Where a mower's wheel shaft leaves the sealed tub, a housing must hold gearmotor, bearing and shaft seal in line and keep out water jets and grass. With z=0 on the tub's outer face and z pointing outward along the shaft, the tub offers a 46 mm bore and four 4.2 mm screws at (±25,±25); the gearmotor's face also lies at z=0, with a pilot of 23.7 x 1.8 mm, four M4 threads on a 38 mm circle and a 12 mm shaft, which runs in a 12 x 24 x 6 bearing and a 12 x 22 x 5 lip seal. The wheel's 18 mm hub starts at z=21 and its ribs at z=29; it loads the shaft with 42 N at z=44.5 and up to 7 N m of torque. We need 40,000 a year.

Wheel load and torque both pass through this piece, so I choose PA6-GF30 for stiffness round the bearing and mould it.

A 62 mm square plate, 4 mm thick, takes all eight screws. At 7 N m each tub screw sees 7 / 0.0354 / 4 = 49 N. Four ribs run from the snout toward the plate's corners.

The bearing seat opens toward the motor and ends at a 20 mm shoulder. It is moulded small and bored to 23.96 mm, because a moulded bore would not hold a press fit. The seal sits beyond the shoulder, from z=11 to 16, and goes in from outside.

The snout runs on to z=27. It surrounds the wheel's hub for 6 mm and stops 2 mm short of the ribs, so grass has no straight way to the seal. On the inner face a groove takes a 48 x 2 O-ring round the tub's bore, and each gearbox screw has a small O-ring seat.

The part in build123d (millimetres):

```python
"""Drive housing."""

import functools
import math
from build123d import *

DRAFT, BOSS_DRAFT, RIB_DRAFT = 1.5, 1.0, 0.7
PRESS = 0.04  # interference of a seat
CLEAR = {2.2: 2.7, 2.9: 3.4, 3.5: 4.0, 4.2: 4.8, "M4": 4.5}
BEARING_SEAT = 24 - PRESS
BEARING_DEPTH = 8
DRIVE_CUP = 27
DRIVE_BOLT = 25
GEARBOX_PCD = 38


def tan(degrees):
    return math.tan(math.radians(degrees))


def circle_of(radius, count, start=0.0, x=0.0):
    return [(x + radius * math.cos(a), radius * math.sin(a)) for a in (math.radians(start + 360 * k / count) for k in range(count))]


def profile(corners):
    """A face through corners (x, y) or (x, y, radius); a negative radius stands for a chamfer."""
    with BuildSketch() as sketch:
        clockwise = sum(a[0] * b[1] - a[1] * b[0] for a, b in zip(corners, [*corners[1:], corners[0]])) < 0
        Polygon(*[c[:2] for c in (corners[::-1] if clockwise else corners)], align=None)
        for c in corners:
            if len(c) > 2 and c[2]:
                (fillet if c[2] > 0 else chamfer)(sketch.vertices().sort_by_distance((*c[:2], 0))[0], abs(c[2]))
    return sketch.face()


def outline(half, inset=0.0):
    """A face symmetric about the x axis, from the corners of its left half."""
    face = profile([*half, *[(x, -y, r) for x, y, r in reversed(half)]])
    return Face(face.outer_wire().offset_2d(-inset)) if inset else face


def oblong(x, y, length, width, radius):
    return outline([(x - length / 2, width / 2, radius), (x + length / 2, width / 2, radius)]).translate((0, y, 0))


def prism(face, z0, z1, draft=DRAFT):
    """The face at z0, drawn to z1 and narrowing by the draft."""
    with BuildPart() as body:
        extrude(face, abs(z1 - z0), taper=draft)
    solid = body.solid()
    return (solid if (solid.center().Z > 0) == (z1 > z0) else solid.mirror(Plane.XY)).translate((0, 0, z0))


def turned(*corners):
    """A section (radius, z), revolved about z."""
    with BuildPart() as body:
        revolve(Plane.XZ * profile(corners), Axis.Z)
    return body.solid()


def rod(at, d, z0, z1):
    return Solid.make_cylinder(d / 2, abs(z1 - z0), Plane((*at, min(z0, z1))))


def boss(at, d, root, tip, draft=BOSS_DRAFT):
    """A drafted round, d across at its tip."""
    return Solid.make_cone(d / 2 + abs(tip - root) * tan(draft), d / 2, abs(tip - root), Plane((*at, root), z_dir=(0, 0, tip - root)))


def rib(a, b, root, tip, thick=1.6):
    """A drafted rib from a to b, of that thickness at its tip."""
    length, turn = math.dist(a, b), math.degrees(math.atan2(b[1] - a[1], b[0] - a[0]))
    foot = oblong(length / 2, 0, length, thick + 2 * abs(tip - root) * tan(RIB_DRAFT), 0)
    return Location((*a, 0), turn) * prism(foot, root, tip, RIB_DRAFT)


def screw_seal_seat(at, face, way):
    """Seat for an O-ring 4 x 1 round a screw, sunk 0.8 into a face that looks up (1) or down (-1)."""
    return rod(at, 6.6, face + way, face - 0.8 * way)


def drive_bolts():
    return [(a * DRIVE_BOLT, b * DRIVE_BOLT) for a in (1, -1) for b in (1, -1)]


@functools.cache
def make_drive_housing():
    """Carries the gearmotor, a 6901 bearing and a 12 x 22 x 5 lip seal; its cup round the wheel's hub keeps grass off the seal."""
    with BuildPart() as housing:
        add(prism(oblong(0, 0, 2 * DRIVE_BOLT + 12, 2 * DRIVE_BOLT + 12, 6), 0, 4))
        add(boss((0, 0), 29.4, 3, DRIVE_CUP))
        add([rib((13.5 * c, 13.5 * s), (30 * c, 30 * s), 3, 11, 2.2) for c, s in circle_of(1, 4, 45)])
        add(turned((0, -1), (12.5, -1), (12.5, 0), (BEARING_SEAT / 2, 0.5), (BEARING_SEAT / 2, BEARING_DEPTH), (10, BEARING_DEPTH), (10, 11), (11, 11), (11, 16), (11.6, 17), (12, DRIVE_CUP + 1), (0, DRIVE_CUP + 1)), mode=Mode.SUBTRACT)
        add(turned((23.8, -1), (26.6, -1), (26.5, 1.5), (23.9, 1.5)), mode=Mode.SUBTRACT)  # groove for an O-ring 48 x 2
        add([rod(at, CLEAR[4.2], -1, 12) for at in drive_bolts()] + [rod(at, 4.4, -1, 12) + screw_seal_seat(at, 0, -1) for at in circle_of(GEARBOX_PCD / 2, 4)], mode=Mode.SUBTRACT)
    return housing.part


result = make_drive_housing()
```
